We need a glowing ray gun that serves as a toy robot's left hand. Datum: centre of the forearm's mouth, z up the forearm, y rear, in mm.

The forearm closes round it in two halves. Its mouth is 17.4 across and 1.5 thick. Above that lies a groove from z 1.5 to 2.9, 18.8 across. Against turning, the mouth's wall has a notch on the outer side (+x), 2.2 wide and out to x 9.3. A bulkhead closes the groove from above.

A 3 mm LED points down the axis and ends at z 0.24; the whole gun should light up. The gun points 7 degrees further forward than the forearm. There are no wires in it and nothing to grip. It sees 10 N from a child's hand and falls from 0.85 m. Yearly: 200,000.

The gun has to pass light along its whole length, so it is a clear blue SAN moulding, cored from the wrist. The core follows receiver, barrel and magazine and leaves walls of about 1.4 mm, 1.6 at the barrel's front, so the LED shines down inside it and the walls cool evenly. Only the muzzle is solid, 3.5 mm across and 3.4 mm deep with the barrel's end: it cools last, may sink or hold a void, and sets the cooling time.

A flange, 18.6 mm across and 1.2 mm thick, lies in the forearm's groove, and a small key under it enters the notch. Flange and key are tilted by 7 degrees to the gun's axis, which gives the forward aim without changing the forearm.

Below the mouth the gun is 21 mm long. All its shapes there narrow downward, the receiver by 7 degrees a side, so that they leave the mould. The key leans back by 7 degrees, so with only 0.6 degrees of draft its rear face would be an undercut of 0.13 mm. It therefore has 8 degrees of draft a side, which leaves 1 degree on that face; it is 2 mm wide at its root and 1.7 at its tip, and so fits the notch. Small ribs on the receiver's sides catch the light. SAN is more brittle than ABS, so the fall needs a test; that is the price of the clear, cheap material.

The model, in CadQuery:

```python
"""Gun hand. Its z runs up the gun; the brief's frame, that of the cuff (the forearm's mouth), lies tilted in it by 7 degrees, as gun_seat gives it."""

from math import radians, tan
import cadquery as cq

WALL = 1.5
DRAFT, CORE_DRAFT = 1.2, 0.6
WRIST_R = 8.6
GUN_L = 21
GUN_TILT = 7
DOWN = cq.Vector(0, 0, -1)
LEFT = cq.Vector(1, 0, 0)
SIDES = (1, -1)


def slope(angle):
    return tan(radians(angle))


def boss(at, d, length, draft=CORE_DRAFT):
    """A round feature, d across at its place, that narrows downwards."""
    return cq.Workplane(obj=cq.Solid.makeCone(d / 2, d / 2 - length * slope(draft), length, cq.Vector(*at), DOWN))


def rib(at, width, height, length, draft=CORE_DRAFT, radius=0):
    """A rectangular feature that narrows downwards."""
    outline = cq.Sketch().rect(width, height)
    if radius:
        outline = outline.vertices().fillet(radius)
    return cq.Workplane(cq.Plane(at, LEFT, DOWN)).placeSketch(outline).extrude(length, taper=draft)


WRIST_Z = (WALL + 0.1, WALL + 1.3)  # a hand's flange, between the cuff's end and the bulkhead


def gun_seat():
    """The cuff's frame in the gun's: the gun points further forward than its forearm."""
    middle = sum(WRIST_Z) / 2
    return cq.Location((0, 0, middle), (GUN_TILT, 0, 0)) * cq.Location((0, 0, -middle))


def wrist():
    seat = gun_seat()
    flange = (
        cq.Workplane(cq.Plane(seat))
        .workplane(offset=WRIST_Z[0])
        .circle(WRIST_R + 0.7)
        .extrude(WRIST_Z[1] - WRIST_Z[0])
    )
    key = rib((WRIST_R - 0.2, 0, WRIST_Z[0]), 1.6, 2, 1.2, draft=GUN_TILT + 1)  # the key leans back by GUN_TILT, and still leaves the mould
    return flange.union(cq.Workplane(obj=key.val().moved(seat)))


r, top = WRIST_R - 0.2, WRIST_Z[1] + 2
above = cq.Workplane(cq.Plane(gun_seat())).workplane(offset=WRIST_Z[1] - 0.3).rect(40, 40).extrude(10)

gun = (
    boss((0, 0, top), 2 * r, top + 3)
    .cut(above)
    .union(wrist())
    .union(rib((0, 0, -2), 12.2, 15.8, 9, draft=7, radius=4.6))  # receiver
    .union(rib((0, -4.2, -2), 8, 7.6, GUN_L - 4, draft=DRAFT, radius=2.4))  # barrel
    .union(rib((0, -0.6, -10), 7, 6.5, 8, draft=2, radius=1))  # magazine
    .union(boss((0, -5.4, 2.5 - GUN_L), 3.6, 2.5, draft=8))  # muzzle
)
for s in SIDES:  # cooling ribs
    for y in (-2.2, 0.6, 3.4):
        gun = gun.union(rib((s * 5.2, y, -2.5), 2, 1.4, 7, draft=3))
gun = gun.union(rib((0, 6.9, -2.5), 3, 2.2, 7.5, draft=4))

core = (  # cored from the wrist
    boss((0, 0, top), 2 * r - 2.7, top + 1.6)
    .union(rib((0, 0, -1), 9.6, 13.2, 8.6, draft=7, radius=3.3))
    .union(rib((0, -4, -1), 5.2, 4.8, GUN_L - 4.4, draft=DRAFT, radius=1.4))
    .union(rib((0, -1, -9), 4.3, 4.5, 7.6, draft=2, radius=0.6))
)

result = gun.cut(core)
```
